A glass lifter hangs from a crane by this part, which a hook or a round sling carries from below. It sits between two flat cheeks 76.2 mm apart, and an M12 bolt through both cheeks passes along its axis and is tightened against it. The lifter and its load pull with 3.7 kN and may swing 30 degrees each way. Hooks are up to 60 mm thick and take a bar of up to 32 mm; slings are about 36 mm wide. The sling should find the middle by itself, so that both cheeks share the load. It works outdoors and rubs against steel hooks. 600 are needed a year.

The hook rubs here on every lift, so I use C45 steel, turned from bar. It is painted against rust; the hook will wear the paint off where it rubs, so that spot needs repainting from time to time. The length is 76.2 mm, which lets the bolt clamp both cheeks square against the ends. A 12.5 mm bore clears the M12 bolt.

The outside is 31 mm, 1 mm inside the hook's 32 mm. Over the middle 60 mm it falls in a shallow arc to 24 mm, which is meant to lead a sling to the centre without a step. The sling is 36 mm wide, so on an arc of 32 mm its edges would ride on the straight ends, 2 mm each side, and it could stay off centre. On 60 mm it lies wholly on the arc up to 12 mm either side of the middle, and it is drawn back about twice as hard as by a 32 mm arc with a 27.5 mm outside. That alone does not slide a sling under a still load: 12 mm off centre the mean slope beneath it is about 1 in 11, and friction on paint holds it up to about 1 in 5. Whether swinging works it to the middle must be tried on a loaded sample before the 600 are made; until that is shown, the sling must be set in the middle by hand before each lift.

The waist is the weakest section. Taken as a beam between the cheeks, without help from the bolt, it sees 3.7 kN × 76.2 mm / 4 = 70 N m. With a section modulus of 1,257 mm³ that is 56 MPa, low for this steel. The outer edges have 0.5 mm chamfers.

CAD program (OpenSCAD, mm):

```openscad
// Lift spool.

$fn = 96;

LEAD_IN = 0.5;
BAR = 76.2;
// a 36 mm sling lies wholly on the waist's arc
SPOOL_D = 31;
SPOOL_WAIST = 24;
SPOOL_WAIST_LENGTH = 60;
SPOOL_BORE = 12.5;

r = SPOOL_D / 2;
half = SPOOL_WAIST_LENGTH / 2;

// The waist's arc, from its depth and half its length
depth = r - SPOOL_WAIST / 2;
arc_r = (half * half + depth * depth) / (2 * depth);
arc_angle = asin(half / arc_r);
arc_steps = 48;

waist = [
    for (i = [0 : arc_steps])
        let (a = arc_angle * (2 * i / arc_steps - 1))
        [SPOOL_WAIST / 2 + arc_r * (1 - cos(a)), arc_r * sin(a)]
];

module spool() {
    rotate_extrude()
        polygon(concat(
            [
                [r, BAR / 2 - LEAD_IN],
                [r - LEAD_IN, BAR / 2],
                [SPOOL_BORE / 2, BAR / 2],
                [SPOOL_BORE / 2, -BAR / 2],
                [r - LEAD_IN, -BAR / 2],
                [r, -BAR / 2 + LEAD_IN]
            ],
            waist
        ));
}

spool();
```
